A field robot needs one floor a year to carry its liquid tank (1.7 kg full), battery (0.65 kg) and pump (0.12 kg) over ground that shakes them at 3 g. From the middle of its underside, x forward, the tank's and battery's trays sit at x = −40 and 94 with M3 holes on 44 x 130 mm, the pump at −128 on 40 x 36 mm, and a bulkhead's flange has M3 threads at x = 33, ±70 mm; aft of x = 24 liquid may spill. The side walls are 312 mm apart, and at each end a 45° panel, 2 mm thick, its M4 screws entering its outer face at x = ±174, 12 mm up and ±132 across, passes over the floor's edge into a cross bar.

The load is small but spread out, so a folded sheet is enough: 5052-H32, 2 mm, laser cut and bent up 45° at both ends. Even with all 2.5 kg at mid-span, 3 g gives 73 N × 347 / 4 = 6.3 N m, or about 32 MPa on the width left between holes.

The 29 mm lips lie between end panel and cross bar, so the same four screws hold floor and panels. The lip runs 10 mm past those screws. The flat is shortened at each end, so that the lip's outer face lies 2 mm inside the slope and the panel covers it.

Twelve 4.2 mm holes take pressed-in M3 standoffs, which lift trays and pump off any puddle and leave the underside smooth. Four 6 mm drains let liquid out: three aft of the bulkhead, where it may spill, and one ahead.

The part in FreeCAD (millimetres):

```python
"""Floor. The origin lies on the ground, 47 mm below the middle of its underside."""

import math
import FreeCAD as App
import Part
from FreeCAD import Vector

LENGTH, HULL_W = 650, 320
BELLY, KNEE = 47, 210  # heights of the floor and the top of the slopes
SLOPE = 45
SIDE_T = 4
SHEET_T = 2
BEND_R = 2
INNER_W = HULL_W - 2 * SIDE_T
PANEL_W = INNER_W - 0.4
BELLY_HALF = LENGTH / 2 - (KNEE - BELLY)
BAR_U = (116, 214)  # middle and bottom bar, down the slope from the knee
PANEL_SCREW_Y = 132
FLOOR_LIP = 29  # lies between the panel and the bottom bar
FLOOR_DRAINS, FLOOR_DRAIN_D = ((-150, 0), (14, -120), (14, 120), (150, 0)), 6  # three in the wet bay and one in the dry
BULKHEAD_X = 24
BULKHEAD_SCREWS = [(BULKHEAD_X + 9, y) for y in (-70, 70)]
CLEAR = {3: 3.4, 4: 4.5}  # clearance holes
PUMP_X = -128
PUMP_PITCH = (40, 36)
TANK_X = -40
BATTERY_X = 94
TRAY_PITCH = (44, 130)
STANDOFF_D = 4.2


def sin(degrees):
    return math.sin(math.radians(degrees))


def cos(degrees):
    return math.cos(math.radians(degrees))


def square(pitch, x=0, y=0, across=None):
    """Four points about (x, y)."""
    return [(x + i * pitch / 2, y + j * (across or pitch) / 2) for i in (-1, 1) for j in (-1, 1)]


ENDS = (1, -1)  # front, rear
TRAY_HOLES = square(TRAY_PITCH[0], across=TRAY_PITCH[1])
PUMP_HOLES = square(PUMP_PITCH[0], across=PUMP_PITCH[1])
FLOOR_HOLES = [(x + dx, y) for dx, holes in ((BATTERY_X, TRAY_HOLES), (TANK_X, TRAY_HOLES), (PUMP_X, PUMP_HOLES)) for x, y in holes]


def bent_section(points, thickness=SHEET_T, radius=BEND_R):
    """The section of a strip; the points follow its outer face, turning left."""
    points = [Vector(x, 0, z) for x, z in points]
    lefts = [Vector(a.z - b.z, 0, b.x - a.x).normalize() for a, b in zip(points, points[1:])]

    def line(a, b):
        return Part.LineSegment(a, b).toShape()

    def face_line(inset):
        """The edges of one face of the strip, inset from the outer face."""
        edges = []
        start = points[0] + lefts[0] * inset
        r = radius + thickness - inset
        for p, a, b in zip(points[1:-1], lefts, lefts[1:]):
            centre = p + (a + b) * ((radius + thickness) / (1 + a.dot(b)))
            first, middle, last = [centre - n * r for n in (a, (a + b).normalize(), b)]
            edges += [line(start, first), Part.Arc(first, middle, last).toShape()]
            start = last
        edges.append(line(start, points[-1] + lefts[-1] * inset))
        return edges

    far_end = line(points[-1], points[-1] + lefts[-1] * thickness)
    near_end = line(points[0] + lefts[0] * thickness, points[0])
    return Part.Face(Part.Wire(face_line(0) + [far_end] + face_line(thickness)[::-1] + [near_end]))


def floor_hole(x, y, d):
    return Part.makeCylinder(d / 2, SHEET_T + 2, Vector(x, y, BELLY - 1))


heel = BELLY_HALF - SHEET_T / sin(SLOPE)
tip = (heel + FLOOR_LIP * cos(SLOPE), BELLY + FLOOR_LIP * sin(SLOPE))
section = bent_section([(-tip[0], tip[1]), (-heel, BELLY), (heel, BELLY), tip])
floor = section.translated(Vector(0, -PANEL_W / 2, 0)).extrude(Vector(0, PANEL_W, 0))

screw_x = LENGTH / 2 - BAR_U[1] * cos(SLOPE)
screw_z = KNEE - BAR_U[1] * sin(SLOPE)
holes = [
    Part.makeCylinder(CLEAR[4] / 2, 3 * SHEET_T, Vector(end * screw_x, y, screw_z), Vector(-end * sin(SLOPE), 0, cos(SLOPE)))
    for end in ENDS
    for y in (-PANEL_SCREW_Y, PANEL_SCREW_Y)
]
holes += [floor_hole(x, y, STANDOFF_D) for x, y in FLOOR_HOLES]
holes += [floor_hole(x, y, CLEAR[3]) for x, y in BULKHEAD_SCREWS]
holes += [floor_hole(x, y, FLOOR_DRAIN_D) for x, y in FLOOR_DRAINS]

result = floor.cut(holes)
Part.show(result)
```
